Design the floor and two sides of a small open furnace boat; 300 are needed a year. Take the middle of the underside as datum, with x along the boat: flat end walls close it at x = -12 and +12 mm, square to x, and will be cut to your outline. They expand 0.55 millionths per kelvin, and the joints must not leak. The part slides lengthwise in a furnace tube of 44 mm bore and also stands on a flat shelf. Between the end walls it must hold 5 mL, carry 10 g, take a 20 N pull from either end wall and let a 15 mm square coupon lie flat, yet weigh no more than 6 g. It sees 1,100 °C, oxygen, vacuum and nitric acid, and must not contaminate the sample.

The end walls' low expansion, the heat and the acid all point to clear fused quartz. I bend one strip of 2 mm polished plate hot over a graphite former, which leaves no seam along the sliding edges and needs no press die.

The trough is 24 mm long, 35 mm wide and 10 mm high. Its 31 x 8 mm inside section gives 5.9 mL, and the floor is flat for 27 mm across. It weighs about 5.1 g; 3 mm plate in the same outline would weigh 7.4 g and hold only 4.9 mL.

Both bends are R2 inside and R4 outside, a centre-line radius of 1.5 thicknesses. They form two straight runners that bear on the bore at 49° from vertical, while the flat underside serves the shelf. The ends are cut square to meet the walls, and their 97 mm² section takes the 20 N pull at 0.2 MPa before bending. Fire polishing rounds the rim edges to R0.6.

CAD program (build123d, mm):

```python
"""Trough. Floor and both sides: one square-cut strip of plate, bent hot."""

from build123d import *

LENGTH = 30
WIDTH = 35
HEIGHT = 10
WALL = 2  # floor, sides and seams
END_WALL = 3
END_R = END_WALL
BOTTOM_R = 4  # outside of the trough's bends
RIM_R = 0.6  # left by the fire polish
TROUGH_L = LENGTH - 2 * END_WALL
ROOM_W = WIDTH - 2 * WALL


def tray():
    """Trough and end walls as one, so that the rounded rim runs on across the seams."""
    with BuildPart() as body:
        Box(LENGTH, WIDTH, HEIGHT, align=(Align.CENTER, Align.CENTER, Align.MIN))
        fillet(body.edges().filter_by(Axis.X).group_by(Axis.Z)[0], BOTTOM_R)
        ends = body.faces().filter_by(Plane.YZ).edges()
        fillet(ends - ends.group_by(Axis.Z)[-1], END_R)
        # The room is drawn without the torch's ripples and the welds' fillets
        with BuildSketch(Plane.YZ) as room:
            with Locations((0, WALL)):
                Rectangle(ROOM_W, HEIGHT, align=(Align.CENTER, Align.MIN))
            fillet(room.vertices().group_by(Axis.Y)[0], BOTTOM_R - WALL)
        extrude(amount=TROUGH_L / 2, both=True, mode=Mode.SUBTRACT)
        fillet(body.edges().group_by(Axis.Z)[-1], RIM_R)
    return body.part


with BuildPart() as trough:
    add(tray())
    split(bisect_by=Plane.YZ.offset(-TROUGH_L / 2), keep=Keep.TOP)
    split(bisect_by=Plane.YZ.offset(TROUGH_L / 2), keep=Keep.BOTTOM)

result = trough.part
```
